This part joins a robot's shoulder reducer to the crank that moves its forearm, and it also carries a bearing for the neighbouring arm. All distances count from the reducer's output face. That face is 240 mm across with a 56 mm bore. Twelve M16 screws come through it on a 190 mm circle, in three groups of four, 17° apart in each group, and it has a hole for a 20 mm locating pin on the same circle, midway between two groups. The crank's flat face lies 58 mm away and has a 70 mm bore, 9 mm deep, with an 8 mm grease outlet in its floor, 24 mm off the axis. Each of these two faces holds an O-ring of 3 mm cord, 222 mm inside on the reducer and 134 mm on the crank; the holes in each joint must stay inside its ring. Between them a ball bearing, 150 × 190 × 20 mm, sits at 26 to 46 mm; it is pressed on from the crank's side. Peak torque is 11,700 N m, reversing. Used grease must be able to leave the reducer through the part. The maker needs 200 a year.

Everything here is round and on one axis, so the hub is turned from C45. Bearing seat and crank pilot are cut in one chucking, which keeps them in line.

A flange of 240 mm, 24 mm thick, takes the twelve M16 in threads right through it. A 56 mm spigot centres it, and a blind reamed hole holds the locating pin. Behind the flange a 162 mm shoulder stops the bearing on its 150 mm seat.

The bearing has to pass over the crank's end, so that joint must fit inside 150 mm. Eight M16 on a 112 mm circle hold only about 4,600 N m by friction. Four 16 mm dowels on the same circle therefore take the whole torque: 52 kN each, or 260 MPa in shear. Their holes run right through, so that hub and crank can be reamed together.

An 8 mm hole along the axis lets grease out. The pilot is 5 mm long, so 4 mm of the crank's bore stay free and lead the grease to the outlet.

The model, in CadQuery:

```python
"""Crank hub. Z runs along the axis toward the reducer, whose output face lies at Z = 115; the crank's face lies at Z = 57."""

import math
import cadquery as cq

DOWEL = (16, 40)
CLEARANCE = {3: 3.4, 4: 4.5, 5: 5.5, 6: 6.6, 8: 9, 10: 11, 12: 13.5, 16: 17.5, 20: 22}
SCREW_HEAD = {3: (5.5, 2.5), 4: (7, 3), 5: (8.5, 4), 6: (10, 5), 8: (13, 6), 10: (16, 8), 12: (18, 10), 16: (24, 14), 20: (30, 17)}  # ISO 4762: head, key
DRILL_POINT, LEAD_IN, SINK = 118, 0.8, 0.5
PLAY = 0.04
PRESS = 0.04
CRANK_ANGLES = (0, 120, 240)
CHEEK_MID = 25
RV_OUT = 140
RV_OUT_PCD = 190
RV_OUT_ANGLES = [crank + 60 + 17 * step for crank in CRANK_ANGLES for step in (-1.5, -0.5, 0.5, 1.5)]
RV_DOWEL = (20, 30)
RV_DOWEL_PROUD = 15
RV_DOWEL_HOLE = 19.98
ARM_REDUCER = {"out_d": 240, "bore": 56}
CRANK_BEARING = (150, 190, 20)
CRANK_HUB_PCD = 112
CRANK_FLANGE = 24
CRANK_PILOT = 70
CRANK_DOWEL_ANGLES = (0, 90, 180, 270)
CRANK_HALF = 57


def circle_of(pcd, angles):
    """Points on a pitch circle, at the given angles."""
    return [(pcd / 2 * math.cos(math.radians(a)), pcd / 2 * math.sin(math.radians(a))) for a in angles]


RV_OUT_BOLTS, RV_DOWEL_DEPTH = circle_of(RV_OUT_PCD, RV_OUT_ANGLES), RV_DOWEL[1] - RV_DOWEL_PROUD + 0.5
CRANK_HUB_FACE = CHEEK_MID - RV_OUT
CRANK_BEARING_Y = CRANK_HUB_FACE + CRANK_FLANGE + 2
CRANK_DOWELS = circle_of(CRANK_HUB_PCD, CRANK_DOWEL_ANGLES)
CRANK_BOLTS = circle_of(CRANK_HUB_PCD, [dowel + a for dowel in CRANK_DOWEL_ANGLES for a in (30, 60)])
HUB_Z = -CRANK_HUB_FACE

pilot_r = (CRANK_PILOT - PLAY) / 2
seat_r = (CRANK_BEARING[0] + PRESS) / 2
shoulder_r = (CRANK_BEARING[0] + 12) / 2
flange_r = ARM_REDUCER["out_d"] / 2
spigot_r = (ARM_REDUCER["bore"] - PLAY) / 2
bottom, top = CRANK_HALF - 5, HUB_Z + 4
shoulder_z, flange_z = -CRANK_BEARING_Y, HUB_Z - CRANK_FLANGE

# The turned profile, with a lead-in on each outside corner
profile = [
    (0, bottom),
    (pilot_r - LEAD_IN, bottom), (pilot_r, bottom + LEAD_IN),
    (pilot_r, CRANK_HALF),
    (seat_r - LEAD_IN, CRANK_HALF), (seat_r, CRANK_HALF + LEAD_IN),
    (seat_r, shoulder_z),
    (shoulder_r - LEAD_IN, shoulder_z), (shoulder_r, shoulder_z + LEAD_IN),
    (shoulder_r, flange_z),
    (flange_r - LEAD_IN, flange_z), (flange_r, flange_z + LEAD_IN),
    (flange_r, HUB_Z - LEAD_IN), (flange_r - LEAD_IN, HUB_Z),
    (spigot_r, HUB_Z),
    (spigot_r, top - LEAD_IN), (spigot_r - LEAD_IN, top),
    (0, top),
]

# The reducer's dowel hole is blind and ends in a drill point
r = RV_DOWEL_HOLE / 2
slope = math.tan(math.radians(90 - DRILL_POINT / 2))
rv_dowel_hole = (
    cq.Workplane("XZ")
    .polyline([(0, 0), (r, 0), (r, -RV_DOWEL_DEPTH), (0, -RV_DOWEL_DEPTH - r * slope)])
    .close()
    .revolve(360, (0, 0, 0), (0, 1, 0))
    .translate((RV_OUT_PCD / 2, 0, HUB_Z))
)

result = (
    cq.Workplane("XZ")
    .polyline(profile)
    .close()
    .revolve(360, (0, 0, 0), (0, 1, 0))
    .faces(">Z")
    .workplane()
    .hole(8)
    .copyWorkplane(cq.Workplane("XY", origin=(0, 0, HUB_Z)))
    # Counterbored holes, in which the screws' heads lie flush
    .pushPoints(CRANK_BOLTS)
    .cboreHole(CLEARANCE[16], SCREW_HEAD[16][0] + 2, 16 + SINK)
    .pushPoints(RV_OUT_BOLTS)
    .hole(16)
    .pushPoints(CRANK_DOWELS)
    .hole(DOWEL[0])
    .cut(rv_dowel_hole)
)
```
